Two of a robot's joints end their travel on a steel pin, and both pins need the same soft cover, so that a slow touch neither rings nor chips paint. That cover is your part.

The pin's end is a plain cylinder, 16 mm in diameter and 20 mm long, with a 1 mm chamfer at the tip. It runs along a curved slot, at its tightest 24 mm wide and with its floor 22 mm from the cylinder's foot, and must not rub on the slot's sides. At the slot's end it meets a flat or hollow face with up to 8.3 kN; the steel may carry that force once the cover is squeezed. Some grease and dust are about. It has to stay on by itself and be changed by hand. We need 800 a year.

A soft ring that grips by its own stretch needs no glue or groove. I cut it from polyurethane tube, which stands grease and knocks, so the only operation is a cut to length.

The bore is 15.5 mm for the 16 mm pin, a stretch of about 3 %. That holds it and still lets it be pushed on over the chamfer. The wall is 3 mm. Stretched on the pin the sleeve measures about 21.9 mm, which leaves 1 mm on each side of the 24 mm slot. A 4 mm wall would leave less than 0.1 mm a side and rub.

It is 20 mm long, the full length of the pin's cylinder, and stays 2 mm clear of the slot's floor. At 8.3 kN the pressure over 16 × 20 mm is 26 MPa. The sleeve is then squeezed thin and the steel takes the load, as the brief allows.

CAD program (FreeCAD, mm):

```python
"""Stop sleeve."""

import FreeCAD as App
import Part
from FreeCAD import Vector

STOP_SLEEVE, STOP_SLEEVE_WALL, STOP_SLEEVE_L = 21.5, 3, 20  # stretched over the waist's and the elbow's stop pin

bore = STOP_SLEEVE - 2 * STOP_SLEEVE_WALL
outside = STOP_SLEEVE
z0 = 0
z1 = STOP_SLEEVE_L

sleeve = Part.makeCylinder(outside / 2, z1 - z0, Vector(0, 0, z0))
result = sleeve.cut(Part.makeCylinder(bore / 2, z1 - z0, Vector(0, 0, z0)))
Part.show(result)
```
